This hub links a motor's shaft to the sliding friction disc of its holding brake. The disc's hole will be cut to suit the hub.

Requirements, measured from the shaft's shoulder:
- Shaft 24.96 across with a key 6 wide and 14 long (round ends), standing 2.5 out of it. The hub fills the 16 mm between a shoulder of 30 across and a circlip.
- The disc is 5 thick at its middle and rides from 11 to 16. It must slide by tenths of a millimetre without sticking.
- Torque up to 25 N m, held still for long periods, with motor vibration.
- The disc is lowered on from the circlip's end, out of sight.
- The hub passes through a plate with a 66 bore.
- About 100 °C, no oil. 12,000 a year.

A square drives the disc with four long flats and is easy to cut into it. At 40 across with corners of 5 radius, the flats are 30 long. The torque acts near their ends: 25,000/(4 × 15) = 417 N each, low enough for a non-metal disc.

Square, bore and keyway all run along the axis, so the hub is pressed and sintered to shape. Only the bore is ground, to 25. Blackening protects the surface.

The keyway points at a corner, where 10.9 mm of metal remains outside it; under a flat it would be 4.7. The key's straight part is 8 long and 2.5 high in the hub, so 2000 N press on it with 100 MPa, which sintered steel bears.

A 0.8 chamfer on the circlip's end guides the disc on.

The model, in CadQuery:

```python
"""Brake hub. z = 0 is the circlip's end; the shaft's shoulder lies at z = 16."""

import cadquery as cq

FIT = 0.04
CORE_KEY = (6, 40)
HUB_BORE = 25
HUB_SQUARE = 40
HUB_CORNER_R = 5
HUB_L = 16
HUB_LEAD_IN = 0.8


def keyed_bore(d, length):
    """A bore with its DIN 6885 keyway along +x."""
    keyway = (
        cq.Workplane("XY")
        .center(d / 2, 0)
        .rect(2 * 2.8, CORE_KEY[0] + FIT)
        .extrude(length)
        .edges("|Z")
        .fillet(0.3)
    )
    return cq.Workplane("XY").circle(d / 2).extrude(length).union(keyway)


hub = (
    cq.Workplane("XY")
    .rect(HUB_SQUARE, HUB_SQUARE)
    .extrude(HUB_L)
    .edges("|Z")
    .fillet(HUB_CORNER_R)
    .faces("<Z")
    .edges()
    .chamfer(HUB_LEAD_IN)
    .rotate((0, 0, 0), (0, 0, 1), 45)
    .cut(keyed_bore(HUB_BORE, HUB_L))
)

result = hub
```
